Design the frame behind the arm of an underwater robot, 20 a year: it holds the rear end of the arm's saddle, one lifting socket, a drop weight's magnet and a camera between the skin and the 200 mm pressure tube. From the tube's axis at the saddle's end face, with x aft, y to starboard and z up, the saddle is a plate from y −136 to −64 and z −87 to −79 with M5 threads at y −124 and −76; four 10 mm rods pass at (±118, −5) and (±42, −105); the magnet's top is at (64, 16, −113) with an M6 thread, and the camera's at (−54, 40, −123) with M4 threads 14 mm before and behind. The skin's inner face lies about 154 mm to the sides, 118 above and 156 below; the arm twists the saddle with up to 22 N m about x, the 14 mm socket with its 22 mm flange pulls up at x 7 with 540 N, and the weight may be pulled off with 200 N. M3 screws hold the skin to the frame at x 5: one on top at y 30 and two underneath at y ±50. Cables pass in three 26 mm ways at (±118, −53) and (78, −107), an M6 bolt for trim discs passes at (110, −80), and on each side a light strip 10 mm high stands 3 mm in from the skin's inner face at z −42.

So many seats at different levels make this a printed part; PA12 stands sea water.

The web is 8 mm thick, inside a rim and hoop 14 mm long. The saddle pushes up into a pocket with a flared mouth and 0.1 mm of play on each side, which lines up its screws. If the two M5 screws take the whole twist, each carries 22 / 0.048 = 460 N, or 460 / (5 × 8) = 11.5 MPa on the web.

The lifting socket goes into a 28 mm boss from inside, so its flange pulls against a shoulder and not on glue: 540 N on 224 mm² is 2.4 MPa. Once the tube is in place, the socket can't drop out.

Shelves 7 mm thick carry magnet and camera. Pulling the weight off bends the 48 mm wide shelf with 200 N × 56 mm, which gives 29 MPa at the web. That is its highest stress, so the weight is better let go by the magnet's 12 V release pulse, with a hand under it, than pulled. It can't be slid off, as its recess reaches 12 mm up round the magnet.

The part in build123d (millimetres):

```python
"""Saddle frame, in the robot's coordinates: the brief's datum lies at x 824, y 0, z 45."""

import functools
import math
from bisect import bisect
from collections import namedtuple
from itertools import accumulate
from build123d import *

HULL = [(-4, 38, -36, 39, 2.1, 2.1, 2), (0, 67, -44, 47, 2.1, 2.1, 2), (8, 93, -53, 56, 2.1, 2.1, 2), (20, 113, -61, 66, 2.1, 2.1, 3),
        (45, 133, -73, 83, 2.1, 2.1, 3), (90, 147, -88, 105, 2.1, 2.1, 5), (160, 155, -105, 128, 2.1, 2.05, 7), (260, 160, -120, 149, 2.15, 2, 10),
        (400, 165, -129, 165, 2.15, 2.1, 12), (560, 167, -128, 172, 2.15, 2.25, 14), (720, 163, -121, 171, 2.15, 2.3, 14), (880, 153, -111, 163, 2.15, 2.3, 14),
        (1040, 134, -98, 146, 2.15, 2.25, 14), (1180, 111, -81, 121, 2.1, 2.15, 11), (1300, 86, -62, 94, 2.1, 2.1, 8), (1380, 64, -48, 70, 2.05, 2.05, 5),
        (1436, 41, -39, 43, 2, 2, 2)]
NOSE, MIDDLE, TAIL = (0, 7), (4, 14), (11, 17)  # the rows that each part of the skin is lofted through
SKIN = 3
BOND = 0.1
STRIP_FROM = 278
STRIP_TO = 952
STRIP_Z = 3
NOSE_WALL = 26  # the solid front of the nose cap
FORE_SCREWS, SIDE_SCREWS, BELLY_SCREWS = [(296, 78), (307, 72), (524, 75)], [(580, -35), (996, 57)], [(290, -58), (580, -49)]
HATCH_SCREWS, TAIL_SCREWS, SPLIT_SCREWS = [(204, 21)], [(1057, 18)], [(1146, 12)]
CROWN_SCREWS, KEEL_SCREWS = [(546, 30), (829, 30), (1036, 0)], [(829, 50), (829, -50), (1036, 45), (1036, -45)]
NOSE_SCREW = (81, 0)
CHIN_SCREWS, OVER_TAIL_SCREWS, UNDER_TAIL_SCREWS = [(104, 20), (104, 55)], [(1057, 0), (1394, 0)], [(1057, 40), (1057, -40), (1394, 14), (1394, -14)]
TUBE_D = 200
TUBE_FROM = 285
TUBE_LENGTH = 700
TUBE_Z = 45
CAP_FLANGE = 14
HULL_FRONT, HULL_BACK = TUBE_FROM - CAP_FLANGE, TUBE_FROM + TUBE_LENGTH + CAP_FLANGE
SADDLE_FRAME = (824, 838)
WEB, RIM, BOSS = 8, 3.5, 9
RAIL_D, RAILS = 10, [(118, 40), (-118, 40), (42, -60), (-42, -60)]
CABLE_WAYS = [(118, -8, 26), (-118, -8, 26), (78, -62, 26)]
TRIM_AT = (110, -35)
SADDLE_POCKET = (6, 4, 5)
LIFT_POINTS, LIFT_SOCKET, LIFT_BOSS = (552, 831), (14, 22, 19, 2.5), 28  # either side of the centre of mass, for M8 eye bolts; body, flange, length, flange's thickness
DROP_AT = (888, 16, -68)
BELLY_CAMERA_AT = (770, 40, -78)
BELLY_CAMERA_SCREWS = [(-14, 0), (14, 0)]
SHOULDER = (714, -97, -119)
BRIDGE = 43  # yaw flange above the shoulder pitch axis
YAW_SEAT = -34
SADDLE_THICK, SADDLE_SIDES, SADDLE_SCREWS = 8, (-136, -64), (-124, -76)
CLEAR = {2: 2.2, 2.5: 2.7, 3: 3.4, 4: 4.5, 5: 5.5, 6: 6.6}
SUNK_HEAD = 2.24  # ISO 10642, times the thread


def section(x, y0, y1, z0, z1, n, mid, swell=(0, 1), count=12):
    """The outline across X at x: y0 to y1 wide at height mid, z0 to z1 high; n says how full it is above and below. swell: height and half width of a hump on top."""
    y, half, edges = (y0 + y1) / 2, (y1 - y0) / 2, []
    for high, power in zip((z1 - mid, z0 - mid), n):
        turns = [k * math.pi / 400 for k in range(401)]
        rise = [abs(math.sin(t)) ** (2 / power) if 0 < k < 400 else 0 for k, t in enumerate(turns)]
        fine = [Vector(x, y + half * math.copysign(abs(math.cos(t)) ** (2 / power), math.cos(t)), mid + high * r) for t, r in zip(turns, rise)]
        if high > 0:
            fine = [p + Vector(0, 0, swell[0] * max(0, 1 - abs((p.Y - y) / swell[1]) ** 1.8) ** 5) for p in fine]
        run = [0, *accumulate((b - a).length for a, b in zip(fine, fine[1:]))]
        spots = [(bisect(run, s := run[-1] * k / count) - 1, s) for k in range(1, count)]
        points = [fine[0], *(fine[i] + (fine[i + 1] - fine[i]) * ((s - run[i]) / (run[i + 1] - run[i])) for i, s in spots), fine[-1]]
        ways = [Vector(0, 0, way * high).normalized() * (run[-1] / count) for way in (1, -1)]
        edges.append(Edge.make_spline(points, ways, parameters=list(range(count + 1)), scale=False))
    return Wire(edges)


def even(rows, count=24):
    """Rows at even steps, on curves that pass through the given ones and never overshoot them."""
    steps = [math.hypot(b[0] - a[0], max(abs(v - u) for u, v in zip(a[1:4], b[1:4]))) for a, b in zip(rows, rows[1:])]
    rates = [[(v - u) / h for u, v in zip(a, b)] for a, b, h in zip(rows, rows[1:], steps)]
    slopes = [rates[0], *([2 * p * q / (p + q) if p * q > 0 else 0 for p, q in zip(a, b)] for a, b in zip(rates, rates[1:])), rates[-1]]
    out = []
    for i in range(count):
        s, k = i * sum(steps) / (count - 1), 0
        while k < len(steps) - 1 and s > steps[k]:
            s, k = s - steps[k], k + 1
        t, h = s / steps[k], steps[k]
        out.append([(1 + 2 * t) * (1 - t) ** 2 * a + t * (1 - t) ** 2 * h * p + t * t * (3 - 2 * t) * b + t * t * (t - 1) * h * q
                    for a, b, p, q in zip(rows[k], rows[k + 1], slopes[k], slopes[k + 1])])
    return out


@functools.cache
def skin(part, wall=0.0):
    """The smooth body of the hull, or what lies inside a wall of that thickness."""
    rows, wires = even(HULL[part[0]:part[1]]), []
    for k, (x, half, bottom, top, above, below, mid) in enumerate(rows):
        a, b = rows[max(k - 1, 0)], rows[min(k + 1, len(rows) - 1)]
        side, under, over = (wall * math.hypot(1, (b[i] - a[i]) / (b[0] - a[0])) for i in (1, 2, 3))
        if not wall or x > NOSE_WALL / 3:
            wires.append(section(x, side - half, half - side, bottom + under, top - over, (above, below), mid))
    return Solid.make_loft(wires)


def span(x, y=(-300, 300), z=(-300, 300)):
    """A block between the given limits."""
    return Solid.make_box(x[1] - x[0], y[1] - y[0], z[1] - z[0], Plane((x[0], y[0], z[0])))


@functools.cache
def on_skin(x, across, side, part=MIDDLE):
    """The plane that touches the skin, facing out. side: "port" or "starboard" (across is z), "top" or "under" (across is y)."""
    way = Vector({"port": (0, -1, 0), "starboard": (0, 1, 0), "top": (0, 0, 1), "under": (0, 0, -1)}[side])
    start = Vector(x, 0, across) if way.Y else Vector(x, across, 0)
    point, normal = max(skin(part).find_intersection_points(Axis(start, way)), key=lambda hit: hit[0].dot(way))
    normal = normal if normal.dot(way) > 0 else -normal
    return Plane(point, x_dir=Vector(1, 0, 0) - normal * normal.X, z_dir=normal)


def on_flanks(places, part=MIDDLE, sides=("port", "starboard")):
    return [on_skin(x, z, side, part) for x, z in places for side in sides]


def corners(profile):
    """A half section as (diameter, height) points; a third number chamfers that corner."""
    out = []
    for k, (d, z, *size) in enumerate(profile):
        for other in (profile[k - 1], profile[(k + 1) % len(profile)]) if size else ():
            step = Vector((other[0] - d) / 2, other[1] - z).normalized() * size[0]
            out.append((round(d + 2 * step.X, 4), round(z + step.Y, 4)))
        if not size:
            out.append((d, z))
    return out


def spun(profile, on=Plane.XY):
    """The body that a half section sweeps about the normal of a plane."""
    half = Face(Wire.make_polygon([on.from_local_coords((d / 2, 0, z)) for d, z in corners(profile)]))
    return Solid.revolve(half, 360, Axis(on.origin, on.z_dir))


def turn(profile, on=Plane.XY, mode=Mode.ADD):
    """Revolves a half section into the part that is being built."""
    add(spun(profile, on), mode=mode)


def ring(bore, outside, z0, z1, edge=0):
    """Half section of a ring or disc."""
    ease = (edge,) if edge else ()
    inner = ease if bore else ()
    return [(bore, z0, *inner), (outside, z0, *ease), (outside, z1, *ease), (bore, z1, *inner)]


def outline(points, grow=0.0):
    """A face from (x, y, corner radius) points."""
    with BuildSketch() as sketch:
        Polygon(*[p[:2] for p in points], align=None)
        for x, y, radius in points:
            if radius:
                fillet(sketch.vertices().sort_by_distance((x, y, 0))[0], radius)
        if grow:
            offset(amount=grow, kind=Kind.INTERSECTION)
    return sketch.sketch


def prism(sketch, on, low, high):
    """A sketch laid on a plane and drawn out between two heights above it."""
    return Solid.extrude(on.offset(low) * sketch.face(), on.z_dir * (high - low))


Drilling = namedtuple("Drilling", "at along d depth thread pitch thread_depth sink reamed flat")


def hole(on, x, y, z, d, depth, sink=0.0, reamed=False, flat=False):
    return Drilling(on.from_local_coords((x, y, z)), -on.z_dir, d, depth, 0, 0, 0, sink, reamed, flat)


def sunk(on, x, y, z, size, depth):
    return hole(on, x, y, z, CLEAR[size], depth, sink=SUNK_HEAD * size)


def drill(holes, lofted=False):
    """Takes holes out of the part that is being built; in a lofted face they are spline bodies too."""
    for h in holes:
        profile = [(0, 0), (0, -h.depth), (h.d, -h.depth)]
        mouth = h.thread or h.d
        if h.thread:
            profile += [(h.d, -h.thread_depth), (h.thread, -h.thread_depth)]
        if h.sink:
            profile += [(mouth, (mouth - h.sink) / 2), (h.sink, 0), (h.sink, 1), (0, 1)]
            profile.remove((0, 0))
        else:
            profile += [(mouth, 0)]
        bore = spun(profile, Plane(h.at, z_dir=-h.along))
        add(bore.transform_geometry(Matrix()) if lofted else bore, mode=Mode.SUBTRACT)


def insert_seat(on, x=0.0, y=0.0, z=0.0, size=3, depth=7):
    """Hole for a heat-set insert."""
    return hole(on, x, y, z, size + 1, depth, flat=True)


def along_x(x=0.0, y=0.0, z=0.0):
    """A plane that faces +x; its own x and y are y and z."""
    return Plane((x, y, z), x_dir=(0, 1, 0), z_dir=(1, 0, 0))


def skin_screws():
    """Where each skin panel is screwed to what lies under it."""
    return {"Fore cover": on_flanks(FORE_SCREWS),
            "Aft cover": [on_skin(*p, "top") for p in CROWN_SCREWS],
            "Belly panel": on_flanks(BELLY_SCREWS) + [on_skin(*p, "under") for p in KEEL_SCREWS],
            "Port shell": on_flanks(SIDE_SCREWS, sides=["port"]) + [on_skin(x, -y, "under") for x, y in CHIN_SCREWS],
            "Starboard shell": on_flanks(SIDE_SCREWS, sides=["starboard"]) + [on_skin(x, y, "under") for x, y in CHIN_SCREWS],
            "Nose cap": [on_skin(*NOSE_SCREW, side, NOSE) for side in ("top", "under")],
            "Hatch": on_flanks(HATCH_SCREWS, sides=["port"]),
            "Upper tail": on_flanks(TAIL_SCREWS + SPLIT_SCREWS, TAIL) + [on_skin(*p, "top", TAIL) for p in OVER_TAIL_SCREWS],
            "Lower tail": [on_skin(*p, "under", TAIL) for p in UNDER_TAIL_SCREWS]}


def screws_between(x0, x1):
    return [p for planes in skin_screws().values() for p in planes if x0 < p.origin.X < x1]


def skin_seats(planes):
    return [insert_seat(p, z=-SKIN + 0.5, depth=7.5) for p in planes]


def lift_planes():
    return [Plane(on_skin(x, 0, "top").origin - Z * 0.4) for x in LIFT_POINTS]


def frame_body(length, web, lip=False, solid=()):
    """A ring frame: a rim under the skin, a hoop round the tube, a web between them, bosses for the skin's screws."""
    screws = screws_between(length[0], length[1])
    with BuildPart() as frame:
        add(skin(MIDDLE, SKIN + BOND) & span(length))
        with BuildPart(mode=Mode.SUBTRACT):
            add(skin(MIDDLE, SKIN + RIM) & span((length[0] - 1, length[1] + 1)))
            add(span(web), mode=Mode.SUBTRACT)
            turn(ring(0, TUBE_D + 2 * RIM, max(length[0] - 2, HULL_FRONT - 1), min(length[1] + 2, HULL_BACK + 1)), along_x(z=TUBE_Z), Mode.SUBTRACT)
            drill([hole(screw, 0, 0, 0, BOSS, 12) for screw in screws], lofted=True)
            for block in solid:
                add(block, mode=Mode.SUBTRACT)
        turn(ring(0, TUBE_D + 0.3, HULL_FRONT, HULL_BACK), along_x(z=TUBE_Z), Mode.SUBTRACT)
        if lip:
            turn(ring(0, TUBE_D - 24, web[0] - 1, web[1] + 1), along_x(z=TUBE_Z), Mode.SUBTRACT)
        back = along_x(web[1])
        drill([hole(back, y, z, 0, CLEAR[6] if lip else RAIL_D + 0.3, web[1] - web[0]) for y, z in RAILS])
        drill([hole(back, y, z, 0, d, web[1] - web[0]) for y, z, d in CABLE_WAYS])
        drill(skin_seats(screws), lofted=True)
        for side in (-1, 1):
            add(span((STRIP_FROM - 1, STRIP_TO + 1), z=(STRIP_Z - 6, STRIP_Z + 6), y=sorted((0, side * 250))) - skin(MIDDLE, SKIN + RIM + 1.5), mode=Mode.SUBTRACT)
    return frame.part


def saddle_level():
    return SHOULDER[2] + BRIDGE - YAW_SEAT


def web_holes(x):
    """For the saddle's screws and the bolt of the trim discs."""
    return [hole(along_x(x), y, saddle_level() + SADDLE_THICK / 2, 0, CLEAR[5], WEB) for y in SADDLE_SCREWS] + [hole(along_x(x), *TRIM_AT, 0, CLEAR[6], WEB)]


def saddle_pocket(x0, x1):
    """The saddle is pushed up into this pocket on a web, which lines up its screws."""
    (y0, y1), (_, wall, below) = SADDLE_SIDES, SADDLE_POCKET
    top, low = saddle_level() + SADDLE_THICK, saddle_level() - below
    with BuildPart() as pocket:
        add(span((x0, x1), (y0 - wall, y1 + wall), (low, top + wall)))
        mouth = [(y0 - 2, low), (y1 + 2, low), (y1 + 0.1, low + below - 1), (y1 + 0.1, top), (y0 - 0.1, top), (y0 - 0.1, low + below - 1)]
        add(prism(outline([(y, z, 0) for y, z in mouth]), along_x(), x0, x1), mode=Mode.SUBTRACT)
        turn(ring(0, TUBE_D + 0.3, x0, x1), along_x(z=TUBE_Z), Mode.SUBTRACT)
    return pocket.part


def lift_boss(on):
    """Adds the boss of a lifting socket, which is put in from the hoop's bore."""
    body, collar, length, thick = LIFT_SOCKET
    add(spun(ring(0, LIFT_BOSS, -30, -SKIN - 1), on) - spun(ring(0, TUBE_D + 0.3, HULL_FRONT, HULL_BACK), along_x(z=TUBE_Z)))
    drill([hole(on, 0, 0, 0, body + 0.1, length), hole(on, 0, 0, thick - length, collar + 0.3, 20)], lofted=True)


Z = Vector(0, 0, 1)

x, y, z = DROP_AT
with BuildPart() as frame:
    add(frame_body(SADDLE_FRAME, (SADDLE_FRAME[0], SADDLE_FRAME[0] + WEB)))
    add(span((SADDLE_FRAME[0] + 1, x + 22), (y - 32, y + 16), (z, z + 7)))
    drill([sunk(Plane.XY, x, y, z + 7, 6, 7)] + web_holes(SADDLE_FRAME[0] + WEB))
    x, y, z = BELLY_CAMERA_AT
    add(span((x - 22, SADDLE_FRAME[0] + 1), (y - 20, y + 20), (z, z + 7)))
    drill([hole(Plane(BELLY_CAMERA_AT), *p, 7, CLEAR[4], 7) for p in BELLY_CAMERA_SCREWS])
    add(saddle_pocket(SADDLE_FRAME[0] - SADDLE_POCKET[0], SADDLE_FRAME[0]))
    lift_boss(lift_planes()[1])

result = frame.part
```
